A feeler lever senses the meat beside the robot's blade. Design the sliding body that carries it; 60 a year.

Datum: the 12 mm guide pin's axis, at the head plate's rear face. X is left, Y toward the meat, Z up; body 2 mm from the rear end of its travel.
- The guide pin runs back 40 mm, to an end washer.
- M6 adjusting screw: parallel, X 22. Its 6 mm lock nut sits between body and plate. Travel 4.5 mm.
- Plate slot against turning: 20.25 mm high, X 28 to 45, open leftward.
- Pivot pin: 12 × 45 mm, along X at Y 36, from X 28 to 73. The lever fills X 53 to 73. Two bushes, 14 mm outside, with 1 mm flanges.
- M12 × 1 sensor, upright: X 63, Y 0.
- Spring, 7 mm: X 63, Y 15, top at Z 6.
- Lever stops: faces at Y 24 and Z −10.
- A cover stands at X −10.7.

Load 50 N; hot fat, daily washing.

Everything lies around one plane, so I mill the body from 25 mm 6061 plate and anodise it. Both faces are milled down to 20 mm, since plate as rolled may be too thick for the slot. That thickness slides in the 20.25 mm slot with 0.25 mm of play, which stops it turning.

The foot is 29.5 mm long: the 40 mm pin less the 6 mm nut and 4.5 mm of travel. The screw pulls 22 mm off the pin, so the slide would jam only if friction passed 29.5 / (2 × 22) = 0.67. The guide bore is 12.03 mm.

A leg reaches forward to the pivot. Its width of 22.8 mm is the 45 mm pin less the lever, two flanges and 0.2 mm of play. The bush bore is 13.98 mm for a press fit, with 3 mm of metal above and below.

A lug on the left holds sensor and spring. Its front edge and underside are the lever's two stops. Round 6 mm reliefs in the inner corners give the cutter room. The cross holes are drilled in a jig, and the guide and bush bores are then reamed to size.

The model, in CadQuery:

```python
"""Feeler yoke. Its foot slides on the guide pin, close beside the screw; its leg carries the pivot, and its lug the spring and the sensor, and stops the lever both ways.
Here x runs to the right, and the brief's datum lies at (-59, -10, 10)."""

import cadquery as cq

COVER_W = 96
HEAD_PLATE = 10
SLICE, SLICE_RANGE = 3, (0.5, 5)
YOKE_Z = -32
YOKE_T = 20
FEELER_Y = 26
CLEARANCE = {3: 3.4, 4: 4.5, 4.2: 4.8, 5: 5.5, 6: 6.6, 8: 9, 10: 11}
TIGHT = 0.02


def plate(t, *corners):
    """A plate through corners (x, y), or (x, y, radius) where they are rounded."""
    body = cq.Workplane("XY").polyline([c[:2] for c in corners]).close().extrude(t)
    for x, y, r in (c for c in corners if len(c) > 2):
        body = body.edges("|Z").edges(cq.selectors.NearestToPointSelector((x, y, t / 2))).fillet(r)
    return body


GUIDE_X, GUIDE_D, GUIDE_L, ADJUSTER_X, LOCK_NUT_H = -59, 12, 40, -81, 6
YOKE_YS = (SLICE_RANGE[1] - SLICE - HEAD_PLATE - GUIDE_L, SLICE_RANGE[0] - SLICE - HEAD_PLATE - LOCK_NUT_H)  # the guide pin's washer and the lock nut end its travel
LEVER_X = -122
LEVER_T = 20
FEELER_PIN_L = 45
BUSH_D = 14
BUSH_FLANGE = 1
YOKE_LUG_Y = 14
PIN_END_X = LEVER_X - LEVER_T / 2 + FEELER_PIN_L
LEG_XS = (PIN_END_X - BUSH_FLANGE, LEVER_X + LEVER_T / 2 + BUSH_FLANGE + 0.2)
YOKE_RELIEF_D, YOKE_RELIEFS = 6, ((LEG_XS[0] + 2, YOKE_YS[1] + 2), (LEG_XS[1] - 2, YOKE_LUG_Y + 2))  # room for the cutter in the yoke's corners
SENSOR_Y = -10
SPRING_Y = 5
SPRING_TOP = -26
SPRING_D = 7

(back, front), (inner, outer), right, left, nose = YOKE_YS, LEG_XS, -COVER_W / 2 - 1.5, LEVER_X - 11, FEELER_Y + 11
yoke = (
    plate(YOKE_T, (outer, back, 5), (right, back, 2), (right, front, 2), (inner, front), (inner, nose, 1), (outer, nose, 1), (outer, YOKE_LUG_Y), (left, YOKE_LUG_Y, 3), (left, SENSOR_Y - 8, 10))
    .cut(cq.Workplane("XY").pushPoints(YOKE_RELIEFS).circle(YOKE_RELIEF_D / 2).extrude(YOKE_T))
    .cut(cq.Workplane("XY").center(LEVER_X, SENSOR_Y).circle(12 / 2).extrude(YOKE_T))
    .cut(cq.Workplane("XY").center(LEVER_X, SPRING_Y).circle((SPRING_D + 6) / 2).extrude(13))
    .cut(cq.Workplane("XY").center(LEVER_X, SPRING_Y).circle((SPRING_D + 0.5) / 2).extrude(SPRING_TOP - YOKE_Z + YOKE_T / 2))
)
for d, x in ((GUIDE_D + 0.03, GUIDE_X), (CLEARANCE[6], ADJUSTER_X)):
    yoke = yoke.cut(cq.Workplane("XZ", origin=(x, back, YOKE_T / 2)).circle(d / 2).extrude(back - front))
yoke = yoke.cut(cq.Workplane("YZ", origin=(outer, FEELER_Y, YOKE_T / 2)).circle((BUSH_D - TIGHT) / 2).extrude(inner - outer))

result = yoke
```
